Under a toy quadcopter's belly this door closes the battery bay, carries an 8 g camera, and opens without tools at less than 10 N from a thumb. From the belly's middle, the opening runs 17.5 mm to each side, 27.5 mm forward and 28.5 mm back; open hooks with 2 mm cradles lie 20.8 mm to the left and 1.9 mm down, between 14.2 and 18.2 mm fore and aft, and the right edge has a ledge, 1 mm up, from 3 to 8 mm back. Ribs on the bay's side walls, 21.5 mm forward and 13 mm back, end 1 mm up and stop the door there. The battery's underside is 2.35 mm up, with a 2 mm foam pad below it that pushes down with 3 N, and the camera's flat top, 12.2 mm to each side with its edge rounded to 2 mm, and flush with the belly, has 5.4 mm recesses 1.4 mm deep, 12.5 mm forward and 19 mm back, for 1.4 mm screws; 100,000 are needed a year.

Hinge, latch and camera mount all come in one ABS injection moulding, so the door needs no springs or pins.

The plate is 1 mm thick. Two knuckles carry 1.8 mm stub pivots that snap into the hooks. A slit frees a tongue along the right edge, 20 mm long, 1.8 mm thick and 8.9 mm deep. At 2.2 GPa it gives about 3.6 N/mm at its tip, and the barb overlaps the ledge by 0.9 mm, so 3 to 4 N frees it. The slit is 1.7 mm wide and stops the tongue at 1.1% strain, which ABS stands repeatedly.

The tongue's lower part is the thumb tab, 5 mm high. It turns round the slit's end and runs back beside the camera as a rib, which stiffens the plate where the latch pulls.

Two cups fit the camera's recesses. They locate it and sink the screw heads clear of the battery.

The model, in CadQuery:

```python
"""Battery door, shut. The origin lies 31 mm below the belly's middle; x runs to the left, y to the back and z up."""

import math
import cadquery as cq

BELLY = 31
DRAFT = 0.8
CLEAR_D = 1.6
HEAD_ROOM_D = 3
PLAY = 0.1
PAD = (22, 37, 2)
BAY_HALF = 17.5
BAY_FRONT = -27.5
BAY_REAR = 28.5
DOOR_T = 1
DOOR_GAP = 0.4
DOOR_TOP = BELLY + DOOR_T
HINGE_X = 20.8
HINGE_Z = 29.1
PIVOT_D = 1.8
KNUCKLE = (10.5, 14)
HOOK = (14.2, 18.2)
LATCH_ROOT = -13
LATCH_TIP = 7
LATCH_T = 1.8
LATCH_H = 3.9
LATCH_SLIT = 1.7
BARB_W = 3
BARB = 0.9
LATCH_HEEL = 5
BARB_Z = BELLY + 1.2
THUMB_TAB = (29, 5)
LATCH_RIB_T, LATCH_RIB_END, LATCH_WEB = 1.05, 12, 1.8
MOUNT_SCREWS = (-12.5, 19)
CUP_D = 5.2
CUP_H = 1.4
MOUNT_SEAT = BELLY - CUP_H + 1.1

DOOR_HALF = BAY_HALF - DOOR_GAP

r = BELLY - HINGE_Z - PLAY
tongue = (-DOOR_HALF, -DOOR_HALF + LATCH_T)
brink = tongue[1] + LATCH_SLIT
slit_end = (tongue[1] + LATCH_SLIT / 2, LATCH_ROOT - LATCH_SLIT / 2)
screws = [(0, y) for y in MOUNT_SCREWS]

door = (
    cq.Workplane("XY", origin=(0, (BAY_FRONT + BAY_REAR) / 2, BELLY))
    .rect(2 * DOOR_HALF, BAY_REAR - BAY_FRONT - 2 * DOOR_GAP)
    .extrude(DOOR_T)
    .edges("|Z")
    .fillet(1)
)

# A slit frees the tongue; the plate is thicker round its end
thick = cq.Workplane("XY", origin=(tongue[1], LATCH_ROOT - LATCH_HEEL, DOOR_TOP)).box(
    -PAD[0] / 2 - 0.1 - tongue[1], LATCH_HEEL + 3, 1, centered=False
)
slit = (
    cq.Workplane("XY", origin=(0, 0, BELLY))
    .moveTo(tongue[1], LATCH_ROOT)
    .threePointArc(slit_end, (brink, LATCH_ROOT))
    .lineTo(brink, LATCH_TIP + 1.2)
    .lineTo(-BAY_HALF, LATCH_TIP + 1.2)
    .lineTo(-BAY_HALF, LATCH_TIP)
    .lineTo(tongue[1], LATCH_TIP)
    .close()
    .extrude(LATCH_H)
)
door = door.union(thick).cut(slit)

# Two cups locate the camera, and keep its screws' heads away from the cell
cups = (
    cq.Workplane("XY", origin=(0, 0, BELLY - CUP_H))
    .pushPoints(screws)
    .circle(CUP_D / 2)
    .extrude(CUP_H, taper=-DRAFT)
)
head_room = (
    cq.Workplane("XY", origin=(0, 0, MOUNT_SEAT))
    .pushPoints(screws)
    .circle(HEAD_ROOM_D / 2)
    .extrude(DOOR_TOP - MOUNT_SEAT, taper=-DRAFT)
)
clearance = (
    cq.Workplane("XY", origin=(0, 0, BELLY - CUP_H))
    .pushPoints(screws)
    .circle(CLEAR_D / 2)
    .extrude(MOUNT_SEAT - BELLY + CUP_H)
)
door = door.union(cups).cut(head_room).cut(clearance)

# Spring tongue, with a barb above and a thumb tab below. About 4 N free it; then the slit closes and stops it, at 1.1% strain.
spring = cq.Workplane("XY", origin=(tongue[0], LATCH_ROOT - LATCH_HEEL, DOOR_TOP)).box(
    LATCH_T, LATCH_TIP - LATCH_ROOT + LATCH_HEEL, LATCH_H - DOOR_T, centered=False
)
barb = (
    cq.Workplane("XZ", origin=(0, LATCH_TIP, 0))
    .polyline([
        (tongue[0], BARB_Z),
        (tongue[0], BELLY + LATCH_H),
        (-BAY_HALF - BARB, BARB_Z + 0.4),
        (-BAY_HALF - BARB, BARB_Z),
    ])
    .close()
    .extrude(BARB_W)
)
door = door.union(spring).union(barb)

# The tab turns round the slit's end and runs back as a rib, which leads the barb's load into the plate
front, web = LATCH_TIP - THUMB_TAB[0], LATCH_ROOT - LATCH_SLIT / 2 - LATCH_WEB
hairpin = (
    cq.Workplane("XY")
    .moveTo(tongue[0], front)
    .lineTo(tongue[1], front)
    .lineTo(tongue[1], web)
    .lineTo(brink + LATCH_RIB_T, web)
    .lineTo(brink + LATCH_RIB_T, LATCH_RIB_END)
    .lineTo(brink, LATCH_RIB_END)
    .lineTo(brink, LATCH_ROOT)
    .threePointArc(slit_end, (tongue[1], LATCH_ROOT))
    .lineTo(tongue[1], LATCH_TIP)
    .lineTo(tongue[0], LATCH_TIP)
    .close()
    .extrude(THUMB_TAB[1], taper=DRAFT)
    .mirror("XY")
    .translate((0, 0, BELLY))
)
door = door.union(hairpin)
door = door.edges("|X").edges("<Z").edges("<Y or >Y").chamfer(THUMB_TAB[1] - 1)
door = (
    door.edges("|X")
    .edges(cq.selectors.NearestToPointSelector((sum(tongue) / 2, LATCH_TIP, BELLY - THUMB_TAB[1])))
    .fillet(1.5)
)
door = door.edges(
    cq.selectors.NearestToPointSelector((brink + LATCH_RIB_T, (web + LATCH_RIB_END) / 2, BELLY))
).fillet(DOOR_T / 2)

# Knuckles, each with a stub pivot that snaps into its hook. The door opens until the camera lies on the skid.
edge = DOOR_HALF - HINGE_X
knuckle = (
    cq.Workplane("XZ", origin=(HINGE_X, KNUCKLE[1], HINGE_Z))
    .moveTo(0, r)
    .lineTo(edge, r)
    .lineTo(edge, r + 0.6)
    .lineTo(edge - 2.4, r + 0.6)
    .lineTo(edge - 2.4, r)
    .lineTo(-r, -0.6)
    .lineTo(-math.sqrt(r**2 - 0.6**2), -0.6)
    .threePointArc((r, 0), (0, r))
    .close()
    .extrude(KNUCKLE[1] - KNUCKLE[0])
)
pivot = (
    cq.Workplane("XY", origin=(HINGE_X, 0, HINGE_Z))
    .polyline([
        (0, KNUCKLE[1]),
        (PIVOT_D / 2, KNUCKLE[1]),
        (PIVOT_D / 2, HOOK[1] - 0.7),
        (PIVOT_D / 2 - 0.3, HOOK[1] - 0.4),
        (0, HOOK[1] - 0.4),
    ])
    .close()
    .revolve(360, (0, 0, 0), (0, 1, 0))
)
hinge = knuckle.union(pivot)
door = door.union(hinge).union(hinge.mirror("XZ"))

result = door
```
